Lid wanted for a robot's control box, 96×122 mm outside with 1.6 mm walls. Origin: the middle of the box's top edge, y to the rear. Four posts at x = ±43, y = ±56 take 2.9 mm tapping screws.

The lid carries the emergency stop. That has a 16 mm threaded barrel, 9.5 long, with a nut 20 across and 4 thick. Its contacts are 20 mm square and reach 34 mm below the panel's top. The circuit board's surface is at z = -28.4, and its parts need about 15 mm.

Someone will hit the button from above with 200 N. The robot's heels end under y = 19, and a blow behind that line could tip it.

A serial jack also goes in: M6 neck 4.5 long, nut 1.8 thick. Two lids a year, used indoors.

The stop button is deeper than the box: on a flat lid its contacts would run into the board. I stand it on a turret 22 mm high, so they end at z = -12, 16 mm above the board. The turret is 26 mm square with 1.6 mm walls, which leaves 22.8 inside for the contacts and the nut. Its top is 3 mm thick, so the nut still has full thread.

The button's axis is at y = -9, 28 mm ahead of the heels' edge, and at x = -35, near a side wall. There 200 N bends the lid with 200 × 11.4 × 81.4 / 92.8 = 2.0 N m. Two ribs, 3 wide and 6 deep, run across under the turret's sides. With the 2 mm plate they are 8 deep, 64 mm³ together, so the stress is about 31 MPa. That suits PA12, but a test blow should confirm it.

With both feet side by side, that blow can't tip the robot. In mid-step it can: the left sole begins at x = 34, so on that foot alone the 200 N acts 69 mm outside it, with 13.8 N m. The robot's weight, at most 10 kg over the sole's middle and so 81 mm inside that edge, holds only 7.9 N m. Whoever hits the button then must steady the robot with the other hand.

The 2 mm plate also suits the jack's neck. Powder printing makes turret and ribs in one piece, without a tool.

The model, in build123d:

```python
"""Controller lid."""

from functools import cache
from build123d import *

SHELL = 1.6
SHELL_R = 2
PLAY = 0.3
LID_SCREW_IN = 5
BOARD_HOLE = 3.2
CONTROL_W = 96
CONTROL_D = 122
CONTROL_LID_T = 2
STOP_AT, STOP_HOLE, TURRET_W, TURRET_H, TURRET_TOP, LID_RIB = (-35, -9), 16.2, 26, 22, 3, (3, 6)
JACK_AT, JACK_HOLE = (-4, 40), 6.2  # the host's serial line, in the controller's lid
LOW = (Align.CENTER, Align.CENTER, Align.MIN)
HIGH = (Align.CENTER, Align.CENTER, Align.MAX)


def corners(width, length):
    return [(i * width / 2, j * length / 2) for i in (-1, 1) for j in (-1, 1)]


def bore(d, depth):
    Cylinder(d / 2, depth, align=HIGH, mode=Mode.SUBTRACT)


def lid(size, radius, holes):
    with BuildSketch() as outline:
        RectangleRounded(*size, radius)
        with Locations(*holes):
            Circle(BOARD_HOLE / 2, mode=Mode.SUBTRACT)
    return outline.sketch


CONTROL_LID_HOLES = corners(CONTROL_W - 2 * LID_SCREW_IN, CONTROL_D - 2 * LID_SCREW_IN)


@cache
def make_controller_lid():
    """The stop button stands on a turret over the heels, so a blow on it can't tip the robot while both feet stand side by side; two ribs carry it to the walls"""
    with BuildPart() as plate:
        extrude(lid((CONTROL_W, CONTROL_D), SHELL_R, CONTROL_LID_HOLES), amount=CONTROL_LID_T)
        with Locations((0, STOP_AT[1])), GridLocations(0, TURRET_W - 2 * SHELL + LID_RIB[0], 1, 2):
            Box(CONTROL_W - 2 * SHELL - 2 * PLAY, *LID_RIB, align=HIGH)
        with Locations(STOP_AT):
            Box(TURRET_W, TURRET_W, TURRET_H, align=LOW)
            Box(TURRET_W - 2 * SHELL, TURRET_W - 2 * SHELL, TURRET_H - TURRET_TOP, align=LOW, mode=Mode.SUBTRACT)
        with Locations((*STOP_AT, TURRET_H)):
            bore(STOP_HOLE, TURRET_TOP)
        with Locations((*JACK_AT, CONTROL_LID_T)):
            bore(JACK_HOLE, CONTROL_LID_T)
    return plate.part


result = make_controller_lid()
```
